- Props up the front of a grill's warming shelf and guides it as the lid opens, swinging through about 66°.
- Datum: the line through two 4.5 mm holes in the body's side walls. The walls' inner faces are 334 mm and outer faces 339 mm from the middle.
- Shelf: two eyes of 5 mm bore, centred 306 mm either side of the middle, on an axis 111 mm forward of the datum and 92.75 mm above it. Five ribs run front to back over that axis, at the middle and 130 and 260 mm either side, their undersides 2.5 mm above it.
- Load with the lid shut: up to 45 N on one side, along the line from eye to wall hole.
- Must go into the walls, and come out for cleaning, by hand and without loose pieces.
- 10,000 a year, in heat, grease and rain.

Fitting by hand with no loose pieces suggests a spring. I bend both legs and the bar between them from one 4 mm stainless 304 wire, hard drawn.

The bar runs through the shelf's eyes to 315 mm each side. The legs then lean out to the walls, and their feet turn outward to 348 mm, 9 mm past the outer face. To fit them, each foot is squeezed in by 14 mm. This bows the bar toward the shelf, whose ribs stop it after 0.5 mm, so the legs and the bar's short ends must do the bending. With the legs square to the shelf it takes about 17 N a side: 17 N x 145 mm / 6.3 mm³ = about 390 MPa. A hand can do that, and hard-drawn wire springs back from it.

In use the shelf's eyes press 28 mm inboard of the walls: 45 N x 28 mm / 6.3 mm³ = about 200 MPa in the bar, which hard-drawn wire can bear.

All bends have a 6 mm centre-line radius. The shelf's ends must be threaded on before its cross wires are welded.

The part in OpenSCAD (millimetres):

```openscad
// Rack legs. X runs across from the middle, the front is at -Y and Z is up; the datum line lies at Y 128, Z 286.

$fn = 96;

function slope(angle) = tan(angle);

CREASE_Z = 194;
WALL = 5;
BOX_HALF = 333.5;
TAPER = 15.5;
SIDE_LEAN = 3.5;
// [y, z]
RACK_PIVOT = [164, 389];
LEG_FOOT = [128, 286];
LEG_HEAD_Y = 17;
WIRE_D = 5;
LEG_TIP_X = 348;
WIRE_PLAY = 0.5;
LEG_D = 4;  // hard-drawn wire, sprung into the holes in the side walls
LEG_X = 315;

function box_x(z) = BOX_HALF + (z - CREASE_Z) * slope(z > CREASE_Z ? SIDE_LEAN : TAPER);

REAR_EYE_R = WIRE_D + WIRE_PLAY / 2;
FRONT_EYE_R = WIRE_D;
SHELF_Z = RACK_PIVOT.y - REAR_EYE_R;
LEG_HEAD = [LEG_HEAD_Y, SHELF_Z - FRONT_EYE_R];
LEG = LEG_FOOT - LEG_HEAD;

function heading(a, b) = atan2(b.y - a.y, b.x - a.x);
function left(h) = [-sin(h), cos(h)];

// Stations [x, y, heading] round one corner
function bend(p, from, to, radius, steps = 24) =
    let (
        side = sign(to - from),
        setback = radius * tan(abs(to - from) / 2),
        centre = p - setback * [cos(from), sin(from)] + side * radius * left(from)
    )
    [for (i = [0:steps])
        let (h = from + (to - from) * i / steps)
        concat(centre - side * radius * left(h), h)];

// Stations along a flat polyline with rounded corners
function bent(points, radius) =
    let (n = len(points))
    [
        concat(points[0], heading(points[0], points[1])),
        for (i = [1:n - 2])
            each bend(points[i], heading(points[i - 1], points[i]),
                      heading(points[i], points[i + 1]), radius),
        concat(points[n - 1], heading(points[n - 2], points[n - 1]))
    ];

// The wire lies in one plane, with y running down from the head to the feet
function rack_legs_path() =
    let (half = [
        [LEG_X, 0],
        [box_x(LEG_FOOT.y) - WALL - 5, norm(LEG)],
        [LEG_TIP_X, norm(LEG)]
    ])
    bent(concat([for (i = [2:-1:0]) [-half[i].x, half[i].y]], half), 1.5 * LEG_D);

module wire(path, d) {
    n = $fn;
    last = len(path) - 1;
    points = [
        for (s = path, j = [0:n - 1])
            let (
                a = 360 * j / n,
                p = [s.x, s.y] + d / 2 * cos(a) * left(s[2])
            )
            [p.x, p.y, d / 2 * sin(a)]
    ];
    sides = [
        for (i = [0:last - 1], j = [0:n - 1])
            let (k = (j + 1) % n)
            [i * n + j, (i + 1) * n + j, (i + 1) * n + k, i * n + k]
    ];
    ends = [
        [for (j = [0:n - 1]) j],
        [for (j = [n - 1:-1:0]) last * n + j]
    ];
    polyhedron(points, concat(sides, ends), convexity = 4);
}

translate([0, LEG_HEAD.x, LEG_HEAD.y])
    rotate([atan2(LEG.y, LEG.x), 0, 0])
        wire(rack_legs_path(), LEG_D);
```
